The sliding rod of an electric cylinder pushes a simulator's cabin. Heights are from its lower end, at mid-stroke.

- Piston: seat at 0, M48 × 1.5 female thread from 4 to 23 mm, then a 50 mm bore up to 38 mm. A radial M6 set screw at 25.5 mm must lock the rod wherever its thread comes tight.
- Inside: a 37.7 mm guide disc on the ball screw's tip travels from 9 to 477 mm.
- Outside: a 50 mm F7 bronze bush runs between 78 and 548 mm, and a wiper up to 566 mm.
- Top: a jam nut bears on the end at 588 mm; an M40 × 1.5 male plug enters 26 mm.
- Both ends are tightened with 150 N m.
- Load: 22 kN, push and pull.
- Required: 60 a year.

The disc inside and the bush outside leave a tube of 38 mm bore and 50 mm diameter. I turn it from drawn C45 tube, grind it to 49.9 mm and hard chrome it, which gives the bush and wiper a hard face with about 0.1 mm of play.

The lower thread ends in a groove 7 mm wide that runs all round. The set screw stands in it at any angle, so nothing has to line up. In pull this is also the weakest section: 45.6 mm over a 38 mm bore leaves 499 mm², and 22 kN makes 44 MPa.

At the top the M40 thread is 30 mm deep. Two spanner flats, 46 mm apart, take the tightening torque. They occupy the last 16 mm and so begin at 572 mm, just beyond the wiper's reach.

The part in CadQuery (millimetres):

```python
"""Rod."""

import cadquery as cq

LEG = 1320  # between the joint centres at mid-stroke
STROKE, SPARE = 400, 20  # the spare travel is the way in which a drive stops its leg from full speed
TRAVEL = STROKE / 2 + SPARE  # each way to the buffers
FINE = 1.5  # pitch of both the rod's threads
YOKE_REACH = 86
CASE_H = 72
PLATE_T = 20
PLATE_S = YOKE_REACH + CASE_H
MOTOR_S = PLATE_S + PLATE_T
HOUSING_H = 51.5
HOUSING_SHOULDER = 8
BEARING_W = 15
SHOULDER_S = MOTOR_S + HOUSING_SHOULDER + 2 * BEARING_W
RING_T = 15
RING_GAP = 0.5
RING_SPIGOT = MOTOR_S + HOUSING_H + RING_GAP - SHOULDER_S
BUFFER_T = 40
BUFFER_S = SHOULDER_S + RING_SPIGOT + RING_T
PISTON_S = BUFFER_S + BUFFER_T + TRAVEL
PISTON_FLOOR = 102
ROD_D, ROD_BORE, ROD_THREAD, PLUG_THREAD = 50, 38, 48, 40
ROD_FIT = ROD_D - 0.1
ROD_NOSE, ROD_THREAD_L, ROD_GROOVE, RELIEF = 5, 17, 7, 4
ROD_FLATS, ROD_FLATS_L, ROD_TAP = 46, 16, 30
PLUG_H = 16
JAM_H = 12
JAM_GAP = 11
PLUG_S = LEG - YOKE_REACH - PLUG_H
JAM_S = PLUG_S - JAM_GAP - JAM_H
ROD_S = PISTON_S + PISTON_FLOOR
ROD_L = JAM_S - ROD_S


def half_section(outside, inside):
    """The half section of a round piece, from (diameter, z) points that rise in z."""
    return cq.Workplane("XZ").polyline([(d / 2, z) for d, z in [*outside, *inside[::-1]]]).close()


def step(d, z0, z1, start=0, end=0):
    """One diameter of a profile, with a chamfer at either end; in a bore the chamfers are negative."""
    return [(d - 2 * start, z0)] * bool(start) + [(d, z0 + abs(start)), (d, z1 - abs(end))] + [(d - 2 * end, z1)] * bool(end)


ROD_ROOT = ROD_THREAD - 1.6 * FINE


def rod_profile():
    end, mouth = ROD_NOSE + ROD_THREAD_L, ROD_L - ROD_TAP
    return (step(ROD_ROOT, 0, ROD_NOSE, 0.5) + step(ROD_THREAD, ROD_NOSE, end) + step(ROD_ROOT, end, end + ROD_GROOVE) + step(ROD_FIT, end + ROD_GROOVE, ROD_L, 0.5, 1),
            step(ROD_BORE, 0, mouth - RELIEF, -1) + step(PLUG_THREAD - FINE, mouth - RELIEF, mouth) + step(PLUG_THREAD, mouth, ROD_L))


rod = half_section(*rod_profile()).revolve(360, (0, 0), (0, 1))
flats = (
    cq.Workplane("XY", origin=(0, 0, ROD_L - ROD_FLATS_L))
    .pushPoints([((ROD_FLATS + ROD_D) / 2, 0), (-(ROD_FLATS + ROD_D) / 2, 0)])
    .rect(ROD_D, ROD_D)
    .extrude(2 * ROD_FLATS_L)
)

result = rod.cut(flats)
```
